This is the lower half of a slide-in battery for a classroom drone. It holds a lithium pouch cell and a contact board, under a lid 0.95 mm thick that is closed for good.

Datum: the bay's two nose stops (y = 0, tail positive), its centreline, and the top of its rails.
- Bay: 57 mm long, 26.6 mm wide, 17 mm over the first 7 mm; 8.95 mm high, lid included.
- Stops: they bear from 6.7 mm off the centreline outward. A thumb pushes with 30 N.
- Spring ridges on both sides, crests 25.1 mm apart, at y = 27.4 to 27.8 and 5.5 to 7.5 mm up, must hold the battery.
- Cell: 23 x 40 x 6.1 mm; allow 0.6 mm for swelling and 0.1 mm for tape.
- Contact board: 14.2 x 8.6 x 0.8 mm, in the nose, underside 1.0 mm up.
- Two spring leaves, 3.4 mm wide, at ±4.1 mm, reach that underside from below, from y = 12 forward. They must never touch the cell.
- Pupils grip the tail.
- 50,000 a year.

A case round a lithium cell should resist flame and survive drops, so it is moulded in flame-retardant PC-ABS with 0.95 mm walls.

Outside it is 26.2 mm wide, 0.2 mm clear of the bay on each side. Inside it is 6.8 mm deep: 6.1 for the cell and 0.7 for tape and swelling. Notches 0.6 mm deep take the spring ridges. Behind them the inner walls are flat, which keeps 0.35 mm to the cell but thins the wall to 0.57 mm at the rim.

Two lanes, 4.8 mm wide, let the leaves in through the nose. Behind the contact board they have a roof of at least 0.5 mm, and a bulkhead 1 mm thick and 2.2 mm high stands between the board's pocket and the cell. The lanes end 6.5 mm from the centreline, so the nose is whole where the stops bear, at the start of its corner radius.

A ramp under the nose, 1.5 mm long, leads the battery in. The floor is closed under the whole cell, 0.95 mm thick behind the lanes. Three windows in it would save about 0.5 g, but each would bare 18 x 8.5 mm of the soft pouch, which a pencil point can pierce while a pupil holds the battery. The lid still has three windows of that size, which bare the pouch from above; its designer must leave them out too, for another 0.5 g, before the pack is made. Ribs at the tail give grip, and a tab stands below it, behind the bay.

CAD program (CadQuery, mm):

```python
"""Battery tray. Lower half of the pack: lead-ins, a floor closed under the cell, the latches' notches, two lanes for the contacts, grip ribs and the key tab. A bulkhead shuts the pad board's pocket off from the cell.
Drawn in the drone's coordinates: the bay's nose stops are at y = -27.55, the top of its rails at z = 13.05 and its centreline at x = 0."""

import math
import cadquery as cq

PACK_Z0 = 13.1
PACK_Z1 = 21.8
PACK_WALL = 0.95
PACK_X = 13.1
PACK_FLOOR = PACK_Z0 + PACK_WALL
PACK_SEAM = PACK_Z1 - PACK_WALL
PACK_NOSE_X, PACK_NOSE_Y, PACK_GRIP_X, NOTCH_DEPTH = 8.2, -27.5, 9.3, 0.6  # nose and notch
NOTCH = [(PACK_X, -0.1 - NOTCH_DEPTH, 0.3), (PACK_X - NOTCH_DEPTH, -0.1, 0.2), (PACK_X - NOTCH_DEPTH, 0.4, 0.2), (PACK_X, 0.4 + 2 * NOTCH_DEPTH, 0.3)]
PACK = [(PACK_NOSE_X, PACK_NOSE_Y, 1.5), (PACK_NOSE_X, -20.3, 1), (PACK_X, -17.3, 1.5), *NOTCH, (PACK_X, 25, 1.2), (PACK_GRIP_X, 25, 0.5), (PACK_GRIP_X, 32.6, 1.5), (0, 34.6, 30)]
KEY, KEY_Y = (3, 2.2, 1.6), 30.35
PACK_LEAD_IN = (1.5, 0.55)
CELL = (23, 40, 6.1)
CELL_PLAY = 0.35  # a side, behind the notches; the pouch may be 0.5 over its width
PAD_BOARD = (14.2, 8.6)
PAD_BOARD_PLAY = 0.1
BULKHEAD = (1, 2.2)
PAD_BOARD_Y = PACK_NOSE_Y + PACK_WALL + 0.05 + PAD_BOARD_PLAY + PAD_BOARD[1] / 2
LEAF_X = 4.1
LANE_W, LANE_Z, LANE_END_Y = 4.8, PACK_FLOOR + 0.7, -15.4
LATCH_W = 7


def both_sides(half):
    """A whole plan from its left half."""
    return [*half, *((-x, y, r) for x, y, r in reversed(half) if x)]


def corners(plan):
    """Each corner with the directions of the sides that meet in it, and its turn."""
    for k, (x, y, r) in enumerate(plan):
        here = cq.Vector(x, y)
        come = (here - cq.Vector(*plan[k - 1][:2])).normalized()
        go = (cq.Vector(*plan[(k + 1) % len(plan)][:2]) - here).normalized()
        yield here, r, come, go, math.atan2(come.cross(go).z, come.dot(go))


def inset(plan, by):
    """The plan with every side moved inward."""
    out = []
    for here, r, come, go, turn in corners(plan):
        point = here + cq.Vector(0, 0, 1).cross(come + go).normalized() * (by / math.cos(turn / 2))
        out.append((point.x, point.y, r and max(r - by * math.copysign(1, turn), 0.3)))
    return out


def outline(plan, z=0):
    """The closed outline of a plan, with its corners rounded."""
    arcs, up = [], cq.Vector(0, 0, z)
    for here, r, come, go, turn in corners(plan):
        run, sag = r * math.tan(abs(turn) / 2), r / math.cos(turn / 2) - r
        arcs.append((here + up - come * run, here + up + (go - come).normalized() * sag, here + up + go * run))
    edges = []
    for arc, following in zip(arcs, arcs[1:] + arcs[:1]):
        if (arc[0] - arc[2]).Length > 1e-6:
            edges.append(cq.Edge.makeThreePointArc(*arc))
        edges.append(cq.Edge.makeLine(arc[2], following[0]))
    return cq.Wire.assembleEdges(edges)


def loft(*outlines):
    """A solid with straight sides from outline to outline."""
    return cq.Workplane(obj=cq.Solid.makeLoft(list(outlines), True))


def rectangle(w, l, r=0, x=0, y=0):
    return [(x + sx * w / 2, y + sy * l / 2, r) for sx, sy in ((1, -1), (1, 1), (-1, 1), (-1, -1))]


def prism(plan, z0, z1, draft):
    """A plan drawn from z0 to z1, narrowing by the draft angle."""
    return loft(outline(plan, z0), outline(inset(plan, abs(z1 - z0) * math.tan(math.radians(draft))), z1))


def pack_outline(z, shrink=0, back=0):
    """The pack's plan at a height; back draws its nose and shoulders rearward, for a lead-in."""
    return outline(inset(both_sides([(x, y + back * (y < NOTCH[0][1]), r) for x, y, r in PACK]), shrink), z)


def lanes():
    """The ways in for the leaves: open through the nose and under the pad board, and roofed behind it, so that no leaf can touch the cell."""
    back = PAD_BOARD_Y + PAD_BOARD[1] / 2 + PAD_BOARD_PLAY
    way = [(PACK_NOSE_Y - 1, PACK_Z0 - 1), (LANE_END_Y, PACK_Z0 - 1), (LANE_END_Y, PACK_Z0), (back - 0.4, PACK_FLOOR - 0.5), (back - 0.4, LANE_Z), (PACK_NOSE_Y - 1, LANE_Z)]
    return (
        cq.Workplane("YZ", origin=(LEAF_X - LANE_W / 2, 0, 0))
        .polyline(way)
        .close()
        .extrude(LANE_W)
        .mirror("YZ", union=True)
    )


(run, rise), lean = PACK_LEAD_IN, 0.08
tray = loft(pack_outline(PACK_Z0, lean, run), pack_outline(PACK_Z0 + rise, lean), pack_outline(PACK_SEAM))
tray = tray.cut(loft(pack_outline(PACK_FLOOR, PACK_WALL + lean), pack_outline(PACK_SEAM, PACK_WALL)))

# the walls are flat behind the notches, so that they stay clear of the cell
tray = tray.cut(prism(rectangle(CELL[0] + 2 * CELL_PLAY, LATCH_W), PACK_FLOOR, PACK_SEAM, -0.7))

bulkhead = prism(
    rectangle(2 * PACK_X, BULKHEAD[0], 0, 0, PAD_BOARD_Y + PAD_BOARD[1] / 2 + PAD_BOARD_PLAY + BULKHEAD[0] / 2),
    PACK_FLOOR,
    PACK_FLOOR + BULKHEAD[1],
    1,
)
within = cq.Solid.extrudeLinear(pack_outline(PACK_FLOOR, PACK_WALL / 2), [], cq.Vector(0, 0, BULKHEAD[1]))
tray = tray.union(bulkhead.intersect(cq.Workplane(obj=within)))

tray = tray.union(prism(rectangle(*KEY[:2], 0.4, 0, KEY_Y + KEY[1] / 2), PACK_Z0, PACK_Z0 - KEY[2], 2))

for side in (1, -1):
    for y in (26.8, 28.7, 30.6):
        tray = tray.union(prism(rectangle(1, 0.9, 0.3, side * PACK_GRIP_X, y), PACK_SEAM, PACK_Z0 + 1, 0.6))

result = tray.cut(lanes())
```
